- Holds a zeroing gauge over the rim of a robot's tool flange. The gauge's feeler drops into a notch there and marks the axis' zero.
- Datum: a flat 43 × 19 mm pad on the wrist, and its centre.
- On the pad: two M4 threads at x = ±14 mm, and two 3 mm pins, a round one at (8, −6) and a diamond one at (−8, 6) mm, which is relieved toward the first.
- The gauge screws in with an M8 thread, square to the pad, 30 mm from the centre along y.
- Measured from the gauge's collar, the feeler's tip is 34 mm down at rest and 40 mm when pressed.
- The flange's rim passes 27.4 mm below the pad's plane; the notch's floor is 29.5 mm below it.
- The zero must return after the holder has been off.
- Coolant splash, knocks. 1,000 a year.

Thickness comes first, because it sets the feeler's height. At rest the tip must clear the turning rim: 34 − t < 27.4, so t is over 6.6 mm. Pressed, it must reach the notch's floor: 40 − t > 29.5, so t is under 10.5 mm. An 8 mm plate leaves 1.4 mm of air at rest and 2.5 mm of spare travel, and gives the M8 thread a full diameter of length.

The outline is a 40 × 20 mm foot that tapers to a round nose of 8 mm radius about the gauge. It is laser-cut from 6061-T6, which won't rust. The holes that matter are drilled, reamed and tapped in a jig.

The screws pass through 4.5 mm holes and only clamp. The two reamed 3 mm holes on the pins bring the zero back.

CAD program (CadQuery, mm):

```python
"""A6 gauge holder. Reaches over the A6 reducer to the tool flange's rim."""

import math
import cadquery as cq

CLEARANCE = {3: 3.4, 4: 4.5, 5: 5.5, 6: 6.6, 8: 9, 10: 11, 12: 13.5, 16: 17.5, 20: 22}
GAUGE_L, GAUGE_W, GAUGE_T = 40, 20, 8
GAUGE_PIN = 3
A6_GAUGE_REACH = 30

GAUGE_BOLTS = [(-14, 0), (14, 0)]
GAUGE_PINS = [(8, -6), (-8, 6)]  # a round pin and a diamond pin
CARTRIDGE = 8

CORNER, NOSE = 6, 8
x, y = GAUGE_L / 2 - CORNER, GAUGE_W / 2 - CORNER

# direction from the centres of corner and nose to where their common tangent touches
rise = A6_GAUGE_REACH - y
angle = math.atan2(rise, -x) - math.acos((CORNER - NOSE) / math.hypot(x, rise))
c, s = math.cos(angle), math.sin(angle)

result = (
    cq.Workplane("XY")
    .moveTo(-x, -GAUGE_W / 2)
    .lineTo(x, -GAUGE_W / 2)
    .tangentArcPoint((GAUGE_L / 2, -y), relative=False)
    .lineTo(GAUGE_L / 2, y)
    .tangentArcPoint((x + CORNER * c, y + CORNER * s), relative=False)
    .lineTo(NOSE * c, A6_GAUGE_REACH + NOSE * s)
    .threePointArc((0, A6_GAUGE_REACH + NOSE), (-NOSE * c, A6_GAUGE_REACH + NOSE * s))
    .lineTo(-x - CORNER * c, y + CORNER * s)
    .tangentArcPoint((-GAUGE_L / 2, y), relative=False)
    .lineTo(-GAUGE_L / 2, -y)
    .tangentArcPoint((-x, -GAUGE_W / 2), relative=False)
    .close()
    .extrude(GAUGE_T)
    .faces(">Z").workplane(origin=(0, 0, GAUGE_T))
    .pushPoints(GAUGE_BOLTS).hole(CLEARANCE[4])
    .faces(">Z").workplane(origin=(0, 0, GAUGE_T))
    .pushPoints([(0, A6_GAUGE_REACH)]).hole(CARTRIDGE)
    .faces(">Z").workplane(origin=(0, 0, GAUGE_T))
    .pushPoints(GAUGE_PINS).hole(GAUGE_PIN)
)
```
